Two stainless box tubes are mitred and welded into an L that stops pallets. Before welding, something has to line them up from inside and hold them square.

Requirements:
- Both tubes have a bore of 45.4 × 172.4 mm, with the long side upright, and walls of 2.7 mm. Their outer walls meet at 90°.
- One tube has two 4.5 mm holes in its outer wall, 40.4 mm from the other tube's outer face and 60 mm above and below mid-height. Screws come from outside, and no hand or spanner reaches inside.
- The part goes in through the open mitre and stays there for good.
- It must keep clear of the root of the weld that runs down the corner.
- It is welded close by, and later gets wet.
- Quantity: 80 a year.

An inside corner between two flat walls asks for a folded angle. I make it from 3.04 mm stainless 304, the tubes' own metal, so heat and water do it no harm. It is laser cut, folded once and tapped.

Nobody can hold a nut in there, so the two M4 threads are in the cleat itself. 3.04 mm gives just over four turns, enough for screws that only pull it against the wall.

The legs are 44 and 52 mm long, measured from the tubes' inner faces. The longer one carries the screws, which sit 37.7 mm from the corner and leave 12 mm of metal beyond their holes. The cleat is 140 mm high in a 172.4 mm bore: tall enough to stop one tube twisting against the other, and clear of the rounded corners at top and bottom. The inside bend of 4 mm makes about 7 mm outside, which keeps the metal away from the weld's root.

The model, in OpenSCAD:

```openscad
// Corner cleat. Lines the mitre up from inside and keeps clear of the weld's root.
// The origin is where the tubes' centre lines cross, at mid-height. The tube with the screw holes runs toward -x, the other toward -y.

$fn = 96;
eps = 0.01;

STOUT = 3.04;
GUIDE_W = 50.8;
GUIDE_WALL = 2.7;
CLEAT_LEGS = [44, 52];
CLEAT_H = 140;
CLEAT_SCREW = -15;
CLEAT_SCREW_D = 4;
CLEAT_R = 4;  // inside the bend

NOSE_SCREW_Z = 60;
CLEAT_SCREWS = [for (side = [-1, 1]) [CLEAT_SCREW, side * NOSE_SCREW_Z]];

wall = GUIDE_W / 2 - GUIDE_WALL;

// Rectangle from low to high, with its high corner rounded.
module rounded_corner(low, high, r) {
    size = high - low;
    hull() {
        translate(low) square([size.x - r, size.y]);
        translate(low) square([size.x, size.y - r]);
        translate(high - [r, r]) circle(r);
    }
}

// Bent sheet: its outer faces meet at [corner, corner], and it reaches half its width to each side of the XY plane.
module folded(corner, legs, t, width, radius) {
    low = [corner - legs[1], corner - legs[0]];
    linear_extrude(width, center = true)
        difference() {
            rounded_corner(low, [corner, corner], radius + t);
            rounded_corner(low - [eps, eps], [corner - t, corner - t], radius);
        }
}

// Holes along +y from the face at y, at points [x, z].
module holes(y, points, d, depth) {
    for (p = points)
        translate([p[0], y - eps, p[1]])
            rotate([-90, 0, 0])
                cylinder(d = d, h = depth + 2 * eps);
}

difference() {
    folded(wall, CLEAT_LEGS, STOUT, CLEAT_H, CLEAT_R);
    holes(wall - STOUT, CLEAT_SCREWS, CLEAT_SCREW_D, STOUT);
}
```
